We need the fork that joins an electric cylinder to its lower universal joint. Datum is the joint's centre, z up the leg, y along the pin.

The joint's cross is 46 wide in y and reaches 46 from the centre; its Ø32 arms leave along x at mid-swing and tilt ±40°. A pin and a sleeve, both 29.98 in diameter, pass through the fork either side of the cross. Their Ø44 collars leave 76.5 between them. Both must be held without play, but come out for service.

The cylinder's aluminium base has a Ø42 recess, its mouth at z 115 and its floor at z 118. The floor has four 9 mm holes at (±7.5, ±11) and an 8.2 mm hole at x 9, which sets the angle.

The leg pushes or pulls with up to 10.8 kN. Below the pin, stay within 54 of the x axis as the fork swings. 120 a year.

The fork is milled from C45. Its ears are 14 mm thick and 48 mm apart, 1 mm clear of the cross on each side, and 76 mm over the outside. The throat is at z 63, well beyond the cross's 46 mm reach.

Each ear has a 30 mm bore that must grip and let go. A 3 mm slit runs from the bore to z 50 and ends in a crossbar, so the ear can flex when an M6 screw closes it. The bar ends in 5 mm holes to spread the stress. Beside them 5.5 mm of metal is left on each edge: 5,400 / (2 × 5.5 × 14) = 35 MPa of plain tension or compression at peak load. These strips also bend, since the pin bears nearer the ear's middle and the screw draws its two halves together. That stress comes on top of the 35 MPa, and must be worked out before the fork is made.

The ears' tips are chamfered by 10 mm to stay inside the swing limit.

On top, a 41.95 mm collar centres in the cylinder's base and ends at z 118 with four M8 threads. A pressed dowel at x 9 sets the angle, and a radial M6 screw locks it.

The model, in build123d:

```python
"""Foot fork. The lower fork; its collar is the pilot of the cylinder's base, which a dowel clocks and four screws hold."""

import math
from build123d import *

PITCH = {3: 0.5, 4: 0.7, 6: 1, 8: 1.25, 10: 1.5, 16: 2}
CLEAR = {3: 3.2, 4: 4.5, 6: 6.6, 8: 9, 10: 11, 16: 18}
COUNTERBORE = {6: (11, 6.5), 8: (14, 8.5)}
DOWEL_D = 8
DOWEL_DEPTH = 14
DOWEL_SEAT = DOWEL_D - 0.02
SLIT = 3  # no cutter of 1 mm reaches through these slits
PITCH_SEAL = 30
CROSS_W = 46
FORK_X, FORK_Y, FORK_GAP, FORK_TIP, FORK_THROAT, FORK_TOP = 60, 76, CROSS_W + 2, -28, 63, 78
FORK_CORNER, SHOULDER_H, SHOULDER_ANGLE, THROAT_R = 10, 15, 41, 9
HUB_D = 44
HUB_TOP = 103
EAR_BORE, EAR_CHAMFER = PITCH_SEAL, 1
EAR_SLIT_Z, EAR_SLIT_L, EAR_SCREW_Z, EAR_SCREW_SEAT, EAR_SCREW_DEPTH = 50, 44, 24, 15, 46
EAR_MID, EAR_STOP_D = (FORK_Y + FORK_GAP) / 4, 5  # the bar of the slit ends in two holes
COLLAR_D = 42
COLLAR_END = 115
COLLAR_SCREW_Z = 109
FOOT_PILOT_D = COLLAR_D - 0.05
FOOT_PILOT_H = 3
FOOT_FORK_TOP = COLLAR_END + FOOT_PILOT_H
FOOT_SCREWS, FOOT_SCREW_DEPTH, FOOT_DOWEL_X = [(x, y) for x in (-7.5, 7.5) for y in (-11, 11)], 22, 9


def tan(a):
    return math.tan(math.radians(a))


SHOULDER_W = SHOULDER_H * tan(SHOULDER_ANGLE)
LOW = (Align.CENTER, Align.CENTER, Align.MIN)


def chamfered(outline):
    """A turned outline as (radius, z), with its chamfers cut."""
    corners, points = [Vector(p[0] / 2, p[1]) for p in outline], []
    for k, (corner, given) in enumerate(zip(corners, outline)):
        neighbours = (corners[k - 1], corners[(k + 1) % len(corners)])
        points += [corner + (n - corner).normalized() * given[2] for n in neighbours] if len(given) > 2 else [corner]
    return [(p.X, p.Y) for p in points]


def half_section(outline):
    with BuildSketch(Plane.XZ) as section:
        Polygon(*chamfered(outline), align=None)
    return section.sketch


def turned(outline):
    with BuildPart() as piece:
        revolve(half_section(outline), axis=Axis.Z)
    return piece.part


def tapped(size, depth):
    """A blind tapped hole down -z: the thread, then three pitches of the tap drill and its point."""
    core, end = size - PITCH[size], -depth - 3 * PITCH[size]
    return turned([(0, end - core / 2 * tan(20)), (core, end), (core, -depth), (size, -depth), (size, 0), (0, 0)])


def reamed(size, depth):
    """A blind reamed hole down -z, with the drill's end under it."""
    core = round(size - 0.2, 1)
    return turned([(0, -depth - 1 - core / 2 * tan(20)), (core, -depth - 1), (core, -depth), (size, -depth), (size, 0), (0, 0)])


def facing(point, way):
    """A place whose z points the given way."""
    return Plane(point, z_dir=way).location


def fork_body():
    """A screw in each ear closes its T-shaped slit on the pin."""
    thread = tapped(6, EAR_SCREW_DEPTH)
    with BuildPart() as fork:
        with Locations((0, 0, FORK_TIP)):
            Box(FORK_X, FORK_Y, FORK_TOP - FORK_TIP, align=LOW)
        chamfer(fork.edges().filter_by(Axis.Y).group_by(Axis.Z)[0], FORK_CORNER)
        with BuildSketch(Plane.YZ):
            for side in (-1, 1):
                Polygon(*[(side * FORK_Y / 2, FORK_TOP), (side * (FORK_Y / 2 - SHOULDER_W), FORK_TOP), (side * FORK_Y / 2, FORK_TOP - SHOULDER_H)][::side], align=None)
            with Locations((0, FORK_THROAT)):
                RectangleRounded(FORK_GAP, 2 * (FORK_THROAT - FORK_TIP), THROAT_R, align=(Align.CENTER, Align.MAX))
        extrude(amount=FORK_X, both=True, mode=Mode.SUBTRACT)
        with Locations((0, 0, FORK_TOP)):
            Cylinder(HUB_D / 2, HUB_TOP - FORK_TOP, align=LOW)
        with Locations(*[facing((0, side * FORK_Y / 2, 0), (0, side, 0)) for side in (-1, 1)]):
            CounterSinkHole(EAR_BORE / 2, EAR_BORE / 2 + EAR_CHAMFER, FORK_Y / 2, 90)
        with BuildSketch(Plane.XZ):
            SlotCenterPoint((0, EAR_SLIT_Z / 2), (0, EAR_SLIT_Z), SLIT)
            SlotCenterPoint((0, EAR_SLIT_Z), (EAR_SLIT_L / 2, EAR_SLIT_Z), SLIT)
            with Locations((-EAR_SLIT_L / 2, EAR_SLIT_Z), (EAR_SLIT_L / 2, EAR_SLIT_Z)):
                Circle(EAR_STOP_D / 2)
        extrude(amount=FORK_Y, both=True, mode=Mode.SUBTRACT)
        with Locations(*[facing((-FORK_X / 2, y, EAR_SCREW_Z), (-1, 0, 0)) for y in (-EAR_MID, EAR_MID)]):
            CounterBoreHole(CLEAR[6] / 2, COUNTERBORE[6][0] / 2, FORK_X / 2 - EAR_SCREW_SEAT, FORK_X / 2)
            add(thread, mode=Mode.SUBTRACT)
    return fork.part


body, thread, dowel = fork_body(), tapped(8, FOOT_SCREW_DEPTH), reamed(DOWEL_SEAT, DOWEL_DEPTH)
with BuildPart() as fork:
    add(body)
    with Locations((0, 0, HUB_TOP)):
        Cylinder(FOOT_PILOT_D / 2, FOOT_FORK_TOP - HUB_TOP, align=LOW)
    chamfer(fork.edges().sort_by(Axis.Z)[-1], 0.5)
    with Locations(*[(x, y, FOOT_FORK_TOP) for x, y in FOOT_SCREWS]):
        add(thread, mode=Mode.SUBTRACT)
    with Locations((FOOT_DOWEL_X, 0, FOOT_FORK_TOP)):
        add(dowel, mode=Mode.SUBTRACT)
    with Locations(facing((FOOT_DOWEL_X, 0, COLLAR_SCREW_Z), (1, 0, 0))):
        Cylinder(6 / 2, COLLAR_D, align=LOW, mode=Mode.SUBTRACT)

result = fork.part
```
